One pin design serves both axes of a prosthetic ankle, so 3,000 are needed a year. As the hinge, it sits in a 10 mm bore through a nose 22.8 mm wide and turns in two bronze bushes of 10.015 mm bore, from 11.5 to 21 mm either side of the middle, in cheeks 42 mm over their outer faces that must stay free to turn. As the link pin, it passes through bosses 42.4 mm over their faces, which are to be clamped, with a 16.8 mm wide bush in the middle; M5 screws with 11.8 mm flanges close both ends in either place. When the oil lock yields in a stumble, the hinge pin carries 14.4 kN and the link pin 12.5 kN, and sweat and rain reach both.

The pin is a bearing journal and a beam at once, in the wet, so I use stainless 420, turned, hardened to 50 HRC and ground to 9.97 mm. That leaves 0.045 mm of play in the bushes.

The length settles both uses. At 42.2 mm it stands 0.1 mm proud of each cheek, so the screws tighten on the pin and the cheeks turn freely. In the bosses it is 0.1 mm short at each end, so the same screws clamp them.

A 4.2 mm hole runs right through and saves weight where the bending stress is lowest. If the nose loads the pin evenly, 7.2 kN × 10.55 mm / 94 mm³ gives about 810 MPa at the middle. That is an upper bound, and within what this steel bears at 50 HRC. The M5 threads are only 7.3 mm deep, so they end inside the bushes, away from the highest bending.

CAD program (CadQuery, mm):

```python
"""Pivot pin."""

import cadquery as cq

LEAD_IN = 0.4
M5 = 5
M5_CORE = 4.2
PIN_D, PIN_PLAY, PIN_L, PIN_TAP = 10, 0.03, 42.2, 7.3  # the threads end inside the bushes, clear of the highest bending

pin = (
    cq.Workplane("XY")
    .cylinder(PIN_L, (PIN_D - PIN_PLAY) / 2)
    .edges("%CIRCLE")
    .chamfer(LEAD_IN)
    .faces(">Z")
    .workplane()
    .hole(M5_CORE)
    .faces(">Z")
    .workplane()
    .hole(M5, PIN_TAP)
    .faces("<Z")
    .workplane()
    .hole(M5, PIN_TAP)
)

result = pin
```
